The pump line of a plasma chamber hangs from the underside of its base plate. This flange makes the joint.

Datum: the port's axis on the plate's flat underside.

- Port Ø35. M5 threads in the plate at (±33, ±11).
- A tube, 40 mm outside and 36 mm inside, leads straight down and must join without a leak.
- Seal for 1 Torr against air, opened at service.
- A clamp ring of 93 mm radius is centred at (0, 120), against the same underside, with a housing of equal radius below it.
- The line weighs about 30 N. Under vacuum a flexible hose pulls it sideways with 160 N, 380 mm below the plate. Take the worst direction.
- Oxygen and fluorine radicals pass through.
- One per machine, 24 a year.

Radicals and a vacuum-tight weld to the tube lead to 316L stainless steel, milled from plate and electropolished. The bore is 36 mm, like the tube's, so there is no step between them.

The clamp ring leaves 120 − 93 = 27 mm on one side. The flange is therefore oblong, 84 × 52 mm, with its screws towards the ends. At 54 mm wide its long side would just meet the ring with no play, and any small error in size or place would make the two collide. The width of 52 mm gives 1 mm of play, and leaves 26 − 24.4 = 1.6 mm of metal outside the O-ring's groove.

The face groove takes a 41 × 3 mm O-ring. It is 2.25 mm deep, so the ring is squeezed by 25%.

The side pull tips the joint with 160 × 0.38 = 61 N m. Over a long edge the far screws stand 37 mm away and the near ones 15 mm: 61,000 × 37/(2 × 37² + 2 × 15²) = 710 N each. A tightened M5 screw holds several times that. The flange is 10 mm thick.

CAD program (build123d, mm):

```python
"""Exhaust flange."""

from functools import cache
from build123d import *

UP = (0, 0, 1)
DOWN = (0, 0, -1)
CAP = "ISO4762"
BUTTON = "ISO7380"
SUNK = "ISO10642"
PAN = "ISO7045"
HEADS = {CAP: {3: (5.5, 3), 4: (7, 4), 5: (8.5, 5), 6: (10, 6), 8: (13, 8)},
         BUTTON: {2.5: (4.7, 1.4), 3: (5.7, 1.65), 4: (7.6, 2.2), 5: (9.5, 2.75), 6: (10.5, 3.3)},
         SUNK: {3: (6.72, 1.86), 4: (8.96, 2.48), 5: (11.2, 3.1), 6: (13.44, 3.72)},
         PAN: {6: (12, 4.6)}}
CLEARANCE = {2.5: 2.9, 3: 3.4, 4: 4.5, 5: 5.5, 6: 6.6, 8: 9}
GROOVE_DEPTH, GROOVE_WIDTH = 0.75, 1.3  # of the O-ring's cord
EXHAUST_RING = (41, 3)
KF = {16: (30, 17.2, 20, 16), 40: (55, 41.2, 40, 36)}  # KF flange: outside, recess, tube, bore
CUT = Mode.SUBTRACT
HERE = Location()


class Screws:
    """Screws of one kind, and the places of their heads."""
    def __init__(self, head, d, length, places):
        self.head, self.d, self.length, self.places = head, d, length, places


def facing(point, way=UP):
    return Plane(origin=point, z_dir=way).location


def spots(points, z, way=UP):
    return [facing((x, y, z), way) for x, y in points]


def grid(dx, dy, x=0, y=0):
    return sorted({(x + i * dx / 2, y + j * dy / 2) for i in (-1, 1) for j in (-1, 1)})


def block(x0, x1, y0, y1, z0, z1, mode=Mode.ADD, r=0):
    """A rectangular boss or pocket along z, with corner radius r."""
    with BuildSketch(Plane.XY.offset(z0)) as outline:
        with Locations(((x0 + x1) / 2, (y0 + y1) / 2)):
            RectangleRounded(x1 - x0, y1 - y0, r) if r else Rectangle(x1 - x0, y1 - y0)
    extrude(outline.sketch, z1 - z0, mode=mode)


def boss(d, z0, z1, at=((0, 0),), mode=Mode.ADD):
    """Round bosses from z0 to z1, at points of the XY plane or along the z of places."""
    with Locations(*[(p if isinstance(p, Location) else Pos(*p)) * Pos(0, 0, (z0 + z1) / 2) for p in at]):
        Cylinder(d / 2, z1 - z0, mode=mode)


def bore(d, z0, z1, at=((0, 0),)):
    boss(d, z0, z1, at, CUT)


def turned(profile, mode=Mode.ADD, at=HERE):
    """A profile of (r, z) revolved about z; a third number rounds that corner."""
    with BuildSketch(Plane(at * Plane.XZ.location)) as section:
        Polygon(*[c[:2] for c in profile], align=None)
        for r, z, radius in [c for c in profile if len(c) == 3]:
            fillet(section.vertices().sort_by_distance((r, z, 0))[0], radius)
    revolve(section.sketch, Axis(at.position, Plane(at).z_dir), mode=mode)


def clear(screws, counterbore=0):
    """Clearance holes for the screws, countersunk or counterbored."""
    across, high = HEADS[screws.head][screws.d]
    bore(CLEARANCE[screws.d], -screws.length, 0, screws.places)
    if screws.head == SUNK:
        with Locations(*screws.places):
            Cone(screws.d / 2, across / 2, high, align=(Align.CENTER, Align.CENTER, Align.MAX), mode=CUT)
    if counterbore:
        bore(across + 1, 0, counterbore, screws.places)


def groove(ring, at):
    """The face groove of an O-ring (bore, cord), sunk below the place."""
    inside, outside, deep = ring[0] / 2, ring[0] / 2 + ring[1] * GROOVE_WIDTH, ring[1] * GROOVE_DEPTH
    turned([(inside, 0), (inside, -deep), (outside, -deep), (outside, 0)], CUT, at)


EXHAUST_SCREWS = Screws(CAP, 5, 20, spots(grid(66, 22), -10, DOWN))


@cache
def make_exhaust_flange():
    with BuildPart() as flange:
        block(-42, 42, -26, 26, -10, 0, r=14)  # its long side clears the clamp ring by 1
        bore(KF[40][3], -10, 0)
        groove(EXHAUST_RING, HERE)
        clear(EXHAUST_SCREWS)
    return flange.part


result = make_exhaust_flange()
```
